The customer's pool hose pushes onto this spigot, which turns with it. z = 0 is where the hose side begins, with z toward the hose, in mm.

The hose cuff is soft, 32 in the bore, and grips over 25 to 30. On the other side you carry a plastic bearing ring from z -23.5 to -4.4. Its bore is 28.8 at the waist; 3.4 from its far end it steps out to 30.6. The ring is pushed on from that side, after you have gone through a fixed lip with a 30.7 bore at z -3.8 to -1.

6,000 l/h flows through with up to 0.3 bar of suction. People lift the cleaner by its hose: 50 N outward, and neither joint may let go. Sun and chlorine. Make it for 30,000 a year.

Both joints have to hold without loose fasteners, so barbs and snap fingers are moulded into one ASA piece.

**Hose side:** beyond a 38 mm flange, which stops the cuff, the spigot is 28 mm long. Three barbs, 32.8 mm across, stretch the cuff by 0.8 mm, and a 30 mm tip leads it on.

**Ring side:** a 30 mm journal passes the lip, and its shoulder stops the ring. Slits part the 28.6 mm seat into eight fingers, about 17 mm long and 1.9 mm thick. Their hooks bend in by 0.8 mm. Each finger is curved across, which puts its outer face 1.2 mm from the neutral axis at the root: 3 x 1.2 x 0.8 / 14.5² = 1.4% strain, which ASA bears once in a while. Behind the ring's step they hold on about 55 mm², so 50 N gives 0.9 MPa.

**Bore:** it narrows to 24.5 mm near the flange, where two cores meet. There the water runs at 3.5 m/s. A wider bore would thin the fingers.

The model, in OpenSCAD:

```openscad
// Hose spigot.

$fn = 96;

WALL = 2.2;
DRAFT = 1;
CORE_DRAFT = 0.6;
SLIP = 0.1;  // play on each side of a seat that only locates
EASE = 0.3;  // lead-in on small bores and pins
NECK_AT = 338;
STUB_L = 13;
NECK_L = 36.5;
NECK_LIP_T = 2.8;
JOURNAL_D = 30;
END_PLAY = 0.6;
SEAT_D = 28.6;
SEAT_BEAD = 0.9;
SEAT_BEAD_L = 2.6;
SEAT_LAND = 0.5;
SEAT_SHORT = 0.5;
FINGERS = 8;
FINGER_GAP = 2;
FINGER_ROOT = 1.5;
WASHER_T = 1;
HOSE_D = 32;  // bore of a 32 mm pool hose's push-on cuff
HOSE_GRIP = 0.8;  // how much the barbs stretch it
SPIGOT_AT = 375.5;
SPIGOT_L = 30.5;
SPIGOT_BORE = 25;
SPIGOT_TIP_D = 30;
SPIGOT_MOUTH = 26.8;
SPIGOT_FLANGE_D = 38;
SPIGOT_FLANGE_T = 2.5;
SPIGOT_FLANGE_TAPER = 0.2;
SPIGOT_EDGE = 0.8;
HOSE_BARBS = 3;
HOSE_BARB_PITCH = 7;
HOSE_BARB_H = 0.55;
HOSE_BARB_L = 0.5;
WASHER_AT = NECK_AT + STUB_L;
RING_FOOT_AT = WASHER_AT + WASHER_T;
RING_L = NECK_AT + NECK_L - NECK_LIP_T - END_PLAY - RING_FOOT_AT;

SEAT_END = RING_FOOT_AT + SEAT_SHORT - SPIGOT_AT;
SEAT_SHOULDER = RING_FOOT_AT + RING_L - SPIGOT_AT;
SPIGOT_WAIST = SPIGOT_FLANGE_T / 2;

eps = 0.01;

function unit(v) = v / norm(v);

// Arc that rounds the outer corner b of a counterclockwise outline a, b, c.
function fillet(a, b, c, r, steps = 16) =
    let (
        u = unit(a - b),
        v = unit(c - b),
        corner = acos(u * v),
        centre = b + unit(u + v) * r / sin(corner / 2),
        start = atan2(-u[1], -u[0]) - 90
    )
    [for (i = [0 : steps])
        let (t = start + (180 - corner) * i / steps)
        centre + r * [cos(t), sin(t)]];

// They part the spigot's seat into fingers.
module spigot_slits() {
    length = SEAT_SHOULDER - FINGER_ROOT - SEAT_END;
    foot = FINGER_GAP / 2 + eps * tan(DRAFT);
    top = FINGER_GAP / 2 - length * tan(DRAFT);
    translate([0, 0, SEAT_END])
        for (i = [0 : FINGERS / 2 - 1])
            rotate([0, 0, i * 360 / FINGERS])
                rotate([90, 0, 90])
                    linear_extrude(height = JOURNAL_D + 4, center = true)
                        polygon([[-foot, -eps], [foot, -eps], [top, length], [-top, length]]);
}

// z = 0 is the underside of its flange.
module hose_spigot() {
    crests = (HOSE_D + HOSE_GRIP) / 2;
    journal = JOURNAL_D / 2;
    seat = SEAT_D / 2;
    bore = SPIGOT_BORE / 2;
    barbs = [for (k = [1 : HOSE_BARBS])
        let (z = SPIGOT_FLANGE_T + k * HOSE_BARB_PITCH)
        each [[crests - HOSE_BARB_H, z - HOSE_BARB_L], [crests, z]]];
    bead = seat + SEAT_BEAD;
    catch = SEAT_END + SEAT_BEAD_L;
    waist = bore - (SPIGOT_WAIST - SEAT_END) * tan(CORE_DRAFT);
    mouth = SPIGOT_MOUTH / 2;

    flange_foot = [journal, -SPIGOT_FLANGE_TAPER];
    flange_low = [SPIGOT_FLANGE_D / 2, 0];
    flange_high = [SPIGOT_FLANGE_D / 2, SPIGOT_FLANGE_T];
    hose_foot = [HOSE_D / 2, SPIGOT_FLANGE_T + SPIGOT_FLANGE_TAPER];
    tip = [SPIGOT_TIP_D / 2, SPIGOT_L];
    tip_mouth = [mouth, SPIGOT_L];

    difference() {
        rotate_extrude()
            polygon([
                // fingers with hooks for the bearing ring, and the journal
                [bore, SEAT_END], [seat - SLIP, SEAT_END], [bead, catch - SEAT_LAND], [bead, catch],
                [seat, catch], [seat, SEAT_SHOULDER], [journal, SEAT_SHOULDER], flange_foot,
                // flange and barbs
                each fillet(flange_foot, flange_low, flange_high, SPIGOT_EDGE),
                each fillet(flange_low, flange_high, hose_foot, SPIGOT_EDGE),
                hose_foot,
                each barbs,
                each fillet(barbs[len(barbs) - 1], tip, tip_mouth, SPIGOT_EDGE),
                tip_mouth, [mouth - EASE, SPIGOT_WAIST + 2 * WALL], [waist, SPIGOT_WAIST]
            ]);
        spigot_slits();
    }
}

hose_spigot();
```
